The last gear of a toy's walking drive is also half of its overload clutch: if a child holds the legs, it must click round and do no harm. Distances are along the shaft from the clutch disc's face.

- Shaft: 4.4 mm seat; the gear turns loosely on it.
- Drive: a nylon pinion, 10 teeth, module 0.5, shifted +0.3, at 11.5 mm centres. It reaches 2.6 from the disc's face toward the spring. The ratio is 3.6:1 and the speed about 62 rpm.
- Clutch disc, nylon: eight radial teeth 0.6 high, from radius 4.6 to 7.2, 1.4 wide at the root and 0.5 at the tip.
- Spring: 6.4 inside, 9.3 long when free, 2.24 N/mm. It rests on a shaft collar 8.7 from the disc's face and must press with about 6 N.
- Greased, indoors. The clutch slips at 0.08 N m.
- 100,000 a year.

A ratio of 3.6 on 10 teeth asks for 36 teeth. At 11.5 mm centres the pinion's outward shift is matched by an inward shift of 0.3 here. The gear is moulded in acetal, which runs quietly on a nylon pinion and a nylon disc.

The wheel is 2.2 thick. That leaves 6.5 for the spring, which then presses with 2.24 × 2.8 = 6.3 N. At the slipping torque the teeth carry 0.08 / 0.009 = 9 N, roughly 40 MPa at the root if one tooth takes it at its tip.

Eight grooves in the face match the disc's teeth with 0.03 of room, so that the faces close fully. They are 0.63 deep and leave 1.6 of wheel behind them.

A hub 6.2 across runs 3 mm into the spring and centres it. It also lengthens the bearing on the shaft, so the wheel tilts less. The bore is 4.5, 0.1 over the seat. The mould parts at the wheel, and the gate is on the spring's side of it, outside the coil and away from the teeth; a gate mark on the grooved face would keep the clutch from closing.

The part in build123d (millimetres):

```python
"""Output gear. The clutch disc's face is at z = 2, and the spring lies toward -z."""

import math
from build123d import *

RIB_DRAFT = 0.6  # degrees, where a peg is given no other; the hub and bore here have none
CUT = Mode.SUBTRACT


def slope(degrees):
    return math.tan(math.radians(degrees))


def polar(radius, degrees, centre=(0, 0)):
    return centre[0] + radius * math.cos(math.radians(degrees)), centre[1] + radius * math.sin(math.radians(degrees))


def turned(profile, x=0, y=0):
    """A solid of revolution about z through (radius, z) points."""
    section = Face(Wire.make_polygon([(r, 0, z) for r, z in profile]))
    return Solid.revolve(section, 360, Axis.Z).rotate(Axis.Z, 100).translate((x, y, 0))


def peg(x, y, d, z0, z1, draft=RIB_DRAFT):
    """A round peg, d across at z0 and narrowing toward z1."""
    return turned([(0, z0), (d / 2, z0), (d / 2 - abs(z1 - z0) * slope(draft), z1), (0, z1)], x, y)


def join(*shapes, mode=Mode.ADD):
    """Adds shapes to the piece that is being built, or cuts or keeps them."""
    add([s for shape in shapes for s in shape.solids()], mode=mode, clean=False)


MODULE = 0.5
PINION_TEETH = 10
MOTOR_TEETH = 8
WHEEL_TEETH = 36
THIRD_ANGLE = 150


def bore(d, z0=-30, z1=30, x=0, y=0):
    return peg(x, y, d, z0, z1, 0)


SHIFT, BACKLASH, PRESSURE = 0.3, 0.1, 20
GEAR_SEAT_D = 4.4
OUTPUT_SPAN = (-0.2, 2)
CLUTCH_TEETH = 8


def spur(teeth, z0, z1, turn=0):
    """Involute teeth; pinions are shifted outward and wheels inward. A tooth points along turn."""
    shift = SHIFT if teeth < 17 else -SHIFT
    pitch = MODULE * teeth / 2
    base, root, tip = pitch * math.cos(math.radians(PRESSURE)), pitch + MODULE * (shift - 1.25), pitch + MODULE * (shift + {MOTOR_TEETH: 0.86, PINION_TEETH: 0.9}.get(teeth, 0.95))
    involute = lambda r: math.tan(a := math.acos(min(base / r, 1))) - a
    thick = MODULE * (math.pi / 2 + 2 * shift * slope(PRESSURE)) - BACKLASH / 2
    flank = lambda r: math.degrees(thick / 2 / pitch + involute(pitch) - involute(r))
    low, edges = max(base, root), []
    for k in range(teeth):
        at = lambda r, way, k=k: Vector(*polar(r, turn + 360 * k / teeth + way * flank(r)), z0)
        edges += [Edge.make_three_point_arc(at(low, way), at((low + tip) / 2, way), at(tip, way)) for way in (-1, 1)]
        edges += [Edge.make_line(at(tip, -1), at(tip, 1)), Edge.make_line(at(root, 1), at(root, -1, k + 1))]
        if low > root:
            edges += [Edge.make_line(at(root, way), at(low, way)) for way in (-1, 1)]
    return Solid.extrude(Face(Wire(edges)), (0, 0, z1 - z0))


def clutch_teeth(more=0):
    face = OUTPUT_SPAN[1]
    ridge = Solid.extrude(Face(Wire.make_polygon([(4.6 - more, y, face + z) for y, z in ((-0.8 - more, 0.1), (-0.25 - more, -0.6 - more), (0.25 + more, -0.6 - more), (0.8 + more, 0.1))])), (2.6 + 2 * more, 0, 0))
    return [ridge.rotate(Axis.Z, 360 * k / CLUTCH_TEETH) for k in range(CLUTCH_TEETH)]


low, high = OUTPUT_SPAN
with BuildPart() as gear:
    join(spur(WHEEL_TEETH, low, high, THIRD_ANGLE + 180 / WHEEL_TEETH), peg(0, 0, 6.2, low + 0.5, low - 3, 0))
    join(bore(GEAR_SEAT_D + 0.1), *clutch_teeth(0.03), mode=CUT)

result = gear.part
```
